- Holds a robot's battery up against the underside of its chassis plate and stops it in every direction.
- Datum: the plate's underside, above the pack's centre; x across, y along the robot.
- Pack: 90 (x) x 135 (y) x 60 mm, 1.1 kg, its underside 62 mm below the plate. Foam above it is squeezed by 1 mm. Its long lower edges are rounded to 9 mm.
- Its plug stands out of one side at y = -7 to 5, from 17 mm above the pack's underside.
- Plate: M4 threads at x = ±6, y = ±79.
- Pack and holder go in together through an opening 171.5 mm long. Its last 17 mm is only 46 mm wide.
- Load: 11 N of weight, and about 15 N fore and aft in the hardest braking.
- Changed in the store with hand tools. 30 needed a year.

One piece of 1.5 mm 5052 does the whole job. The laser cuts a cross, which bends into a hat section with a tab at each side; 5052 takes the 1.5 mm inside radius.

The hat is 40 mm wide, so its ends pass the 46 mm part of the opening. Over its flanges it is 169 mm long, which leaves 2.5 mm in 171.5. Its end walls stand 1 mm off the pack and stop it fore and aft.

The side tabs also leave 1 mm. They rise 16 mm: 7 mm past the pack's rounded edge, so they meet a flat side, and 1 mm below the plug.

The floor lies 62 mm under the plate, which squeezes the foam and keeps the pack from rattling. Four 4.5 mm holes in the flanges take the screws from below, so the strap and pack come out as one.

The model, in FreeCAD:

```python
"""Battery strap. A hat section whose walls stop the pack fore and aft, with a tab at each side; its flanges lie under the chassis plate at z = 0."""

import FreeCAD as App
import Part
from FreeCAD import Vector

SIDES = (1, -1)
CLEAR = {3: 3.4, 4: 4.5, 5: 5.5, 6: 6.6, 8: 9}


def grid(x, y):
    """The four corners x and y off the middle."""
    return [(i * x, j * y) for i in SIDES for j in SIDES]


AXLE_Z = 110
AXLE_FLAT = 7.5
PLATE_Z = AXLE_Z + AXLE_FLAT
BATTERY_W = 90
BATTERY_L = 135
BATTERY_H = 60
PAD_SQUEEZED = 2
BATTERY_Z = PLATE_Z - PAD_SQUEEZED - BATTERY_H
STRAP_T, STRAP_W, STRAP_R, STRAP_PLAY, STRAP_HALF, STRAP_TAB_W, STRAP_TAB_H = 1.5, 40, 1.5, 1, 84.5, 24, 16
STRAP_HOLES = grid(6, 79)
STRAP_DEPTH = PLATE_Z - BATTERY_Z


def hole(part, d, depth, locations):
    """Cuts a flat-bottomed hole down from each of the locations."""
    return part.cut([Part.makeCylinder(d / 2, depth, Vector(x, y, -depth)) for x, y in locations])


def strap_section(half, radii, across):
    """A bent section from the corners of one half and their radii, upright along the across direction."""
    corners = [across * x + Vector(0, 0, z) for x, z in half]
    corners += [across * -x + Vector(0, 0, z) for x, z in reversed(half)]
    radii = list(radii) + list(reversed(radii))
    edges = []
    for i, (corner, radius) in enumerate(zip(corners, radii)):
        before = (corners[i - 1] - corner).normalize()
        after = (corners[(i + 1) % len(corners)] - corner).normalize()
        start = corner + before * radius
        edges.append(Part.LineSegment(corners[i - 1] - before * radii[i - 1], start).toShape())
        if radius:
            end = corner + after * radius
            centre = start + after * radius
            middle = centre + (corner - centre).normalize() * radius
            edges.append(Part.Arc(start, middle, end).toShape())
    return Part.Face(Part.Wire(edges))


end, side, floor, tab, outer = BATTERY_L / 2 + STRAP_PLAY, BATTERY_W / 2 + STRAP_PLAY, -STRAP_DEPTH, STRAP_TAB_H - STRAP_DEPTH, STRAP_R + STRAP_T
hat = strap_section([(end, floor), (end, 0), (STRAP_HALF, 0), (STRAP_HALF, -STRAP_T), (end + STRAP_T, -STRAP_T), (end + STRAP_T, floor - STRAP_T)], (STRAP_R, outer, 0, 0, STRAP_R, outer), Vector(0, 1, 0))
tabs = strap_section([(side, floor), (side, tab), (side + STRAP_T, tab), (side + STRAP_T, floor - STRAP_T)], (STRAP_R, 0, 0, outer), Vector(1, 0, 0))

strap = hat.translated(Vector(-STRAP_W / 2, 0, 0)).extrude(Vector(STRAP_W, 0, 0))
strap = strap.fuse(tabs.translated(Vector(0, -STRAP_TAB_W / 2, 0)).extrude(Vector(0, STRAP_TAB_W, 0))).removeSplitter()
strap = hole(strap, CLEAR[4], STRAP_T, STRAP_HOLES)

result = strap
Part.show(result)
```
